We need 72 cross rails a year for a welded bench cabinet, six in each. They run between 40 mm square legs that stand 1,120 mm apart, face to face. Three lie at the bottom and three at the top, two at the ends and one in the middle, which meets the long rails at the same spacing.

Measure from one leg's face. The top plate is screwed down with M6 at 260 and 860 into countersunk rivet nuts with a 9 mm body. One end of the cabinet has a door on an 8 mm upright rod, which passes through the top and bottom rails 17 mm from a leg and 11 mm behind the outer face. The rod may be at either leg. Reckon with 1 kN at mid-length when someone sits on the edge. Our welders should not have to sort variants.

Sorting is the real risk here, so I make one rail that fits all six places. Each has every hole, used or not.

It is 40 x 40 x 3 mm tube in S235, flush with the legs, sawn to 1,120 mm and welded at both ends. A 1 kN load in the middle, taken as freely supported, gives 280 N m, and on a section modulus of 4,800 mm³, rounded corners included, that is 58 MPa.

Two 8.3 mm holes go through both walls, 17 mm from each end and 9 mm off the middle toward the outside, so the door rod can stand at either leg. At 260 and 860 mm the upper wall alone has 9 mm holes, countersunk so that the rivet nuts sit flush and the top plate lies flat. No hole falls at mid-length, where the bending is greatest.

The model, in CadQuery:

```python
"""Bench end rail, modelled standing on end: z runs along it from one leg's face, y points to its top and x to the outside of the cabinet."""

import cadquery as cq


def across(y, x=0):
    return [(x, -y), (x, y)]


FRAME = (40, 40, 3)
BENCH = (2000, 1200, 890)
TUBE = FRAME[0]
RIVET_NUT_D = 9
DOOR_DEPTH = 22
DOOR_PIVOT = 57
PIVOT_D = 8
TOP_SCREW = 300


def tube(section, length):
    """Rectangular tube (width, height, wall), standing on z = 0."""
    width, height, wall = section
    bore = (
        cq.Workplane("XY")
        .rect(width - 2 * wall, height - 2 * wall)
        .extrude(length)
        .edges("|Z")
        .fillet(wall / 2)
    )
    return (
        cq.Workplane("XY")
        .rect(width, height)
        .extrude(length)
        .edges("|Z")
        .fillet(1.5 * wall)
        .cut(bore)
    )


def rail_screws(length):
    return [-length / 2 + TOP_SCREW, length / 2 - TOP_SCREW]


side = BENCH[1]
top = cq.Plane(origin=(0, TUBE / 2, side / 2 - TUBE), xDir=(1, 0, 0), normal=(0, 1, 0))

result = (
    tube(FRAME, side - 2 * TUBE)
    .copyWorkplane(cq.Workplane(top))
    .pushPoints(across(side / 2 - DOOR_PIVOT, (TUBE - DOOR_DEPTH) / 2))
    .hole(PIVOT_D + 0.3, TUBE)
    .copyWorkplane(cq.Workplane(top))
    .pushPoints([(0, y) for y in rail_screws(side)])
    .cskHole(RIVET_NUT_D, RIVET_NUT_D + 2, 90, depth=FRAME[2])
)
```
